The 12 mm aluminium load deck of a carrier has a hand slot, 104 mm across the machine and 38 mm lengthwise, through which spilled drinks would reach the electronics below; this part catches them and leads them out to both sides, and comes off with the deck. From the slot's centre at the deck's underside, a wall round the electronics stands 176 mm to either side with its top 35 mm down, and other parts begin 200 mm out. A fixed bracket lies 32 mm ahead and posts 84 mm behind. Fingers must still grip the deck through the slot, one person lifts the whole deck, and 200 are needed a year.

Spills have to leave on both sides, so a straight channel with open ends does the job without a drain or hose. It is 380 mm long and ends 14 mm beyond the wall on each side.

Inside it is 68 mm wide against the slot's 38 mm. Its middle lies 14 mm behind the slot's centre, which leaves 8 mm to the bracket in front. Its height of 30 mm leaves 5 mm above the wall, and 26 mm inside for fingers under the deck.

The grip sets its width: hooked fingers need about 25 mm under the deck, and a channel 20 mm narrower would leave them only 1 mm ahead of the slot and 9 mm behind it. At 76 mm outside, it gives the fingers 29 mm behind the slot and leaves 32 mm to the posts. Ahead of the slot it too leaves only 1 mm, as the bracket is near, so fingers hook under the rear edge alone. Its back stands 52 mm behind the slot's centre, but the parts beside its ends reach in to 180 mm from 38 mm onward, and would foul it. Their designer is asked to take their recess at 200 mm 20 mm further back, to 58 mm, which leaves 6 mm.

The part is 4 mm 5052 sheet, laser-cut and bent twice at an inside radius of 4 mm. This alloy bends well and can be welded to the aluminium deck, so no screw shows in the load surface. It adds only about 0.5 kg to the lift.

The part in FreeCAD (millimetres):

```python
"""Gutter. x runs across the machine and y backwards. The origin is the middle of its underside, 30 below the deck's underside and 14 behind the slot's centre."""

import FreeCAD as App
import Part
from FreeCAD import Vector

GUTTER_SIZE = (380, 76, 30)  # its width leaves room for fingers hooked under the slot's rear edge
GUTTER_T = 4


def rounded(length, width, bottom, top, radius):
    """A block along x; radius is that of its two long bottom edges."""
    block = Part.makeBox(length, width, top - bottom, Vector(-length / 2, -width / 2, bottom))
    edges = [e for e in block.Edges
             if abs(e.CenterOfMass.x) < 1e-6 and abs(e.CenterOfMass.z - bottom) < 1e-6
             and abs(e.Length - length) < 1e-6]
    return block.makeFillet(radius, edges)


length, width, height = GUTTER_SIZE
outside = rounded(length, width, 0, height, 2 * GUTTER_T)
inside = rounded(length, width - 2 * GUTTER_T, GUTTER_T, height, GUTTER_T)
gutter = outside.cut(inside)

result = gutter
Part.show(result)
```
